A belt axis is tensioned by shifting its idler along a slot in the base plate. This part lies under the base plate, carries the idler's screw and is pushed by a jack screw. Ten a year. Datum: the idler's axis on the base plate's underside; x points towards the jack screw.

- The slot is 6.6 mm wide and 12.6 mm long, along x.
- An M6 cap screw comes up from below, through this part and the 8 mm base plate, into the idler's pin. The pin's thread is 10.5 mm deep.
- The M4 jack screw points towards -x, 5 mm below the base plate. Its tip is at x = 20 in mid-travel.
- Travel is 3 mm either way.
- The belt pulls the idler towards +x with up to 320 N.
- Two 7 mm screw heads sit at x = -28.5, y = ±25.

The part does two jobs: it passes the jack's push to the idler's screw, and it spreads that screw's clamping over the slot. A flat rectangle does both, laser-cut from 8 mm 6061 plate, drilled, tumbled and anodised.

It is 40 mm long, so its end meets the jack's tip at x = 20. It is 32 mm wide and bears on 12.7 mm of base plate at each side of the slot. At full travel its far end is at x = -23 and stays clear of the two screw heads.

The 8 mm thickness gives the jack a solid edge to push on, 5 mm below the base plate. It also suits the screw: an M6 x 25 passes 16 mm of plate and enters the pin by 9 mm, short of the thread's end.

The single hole is 6.6 mm. The plate moves 0.3 mm before it carries the screw along, which does no harm in a tensioner.

CAD program (FreeCAD, mm):

```python
"""Tension plate."""

import FreeCAD as App
import Part
from FreeCAD import Vector

CLEARANCE = {3: 3.4, 4: 4.5, 5: 5.5, 6: 6.6, 8: 9}
TENSION_L, TENSION_W, TENSION_T = 40, 32, 8


def bore(shape, d, depth):
    """A hole down from the top face."""
    return shape.cut(Part.makeCylinder(d / 2, depth, Vector(0, 0, -depth)))


def cleared(shape, m, depth):
    return bore(shape, CLEARANCE[m], depth)


def pad(length, width, radius, height):
    """A rectangle with round corners, its top at z = 0."""
    box = Part.makeBox(length, width, height, Vector(-length / 2, -width / 2, -height))
    corners = [
        e for e in box.Edges
        if abs(e.BoundBox.ZLength - height) < 1e-3
        and e.BoundBox.XLength < 1e-3
        and e.BoundBox.YLength < 1e-3
    ]
    return box.makeFillet(radius, corners)


def make_tension_plate():
    plate = pad(TENSION_L, TENSION_W, 2, TENSION_T)
    return cleared(plate, 6, TENSION_T)


result = make_tension_plate()
Part.show(result)
```
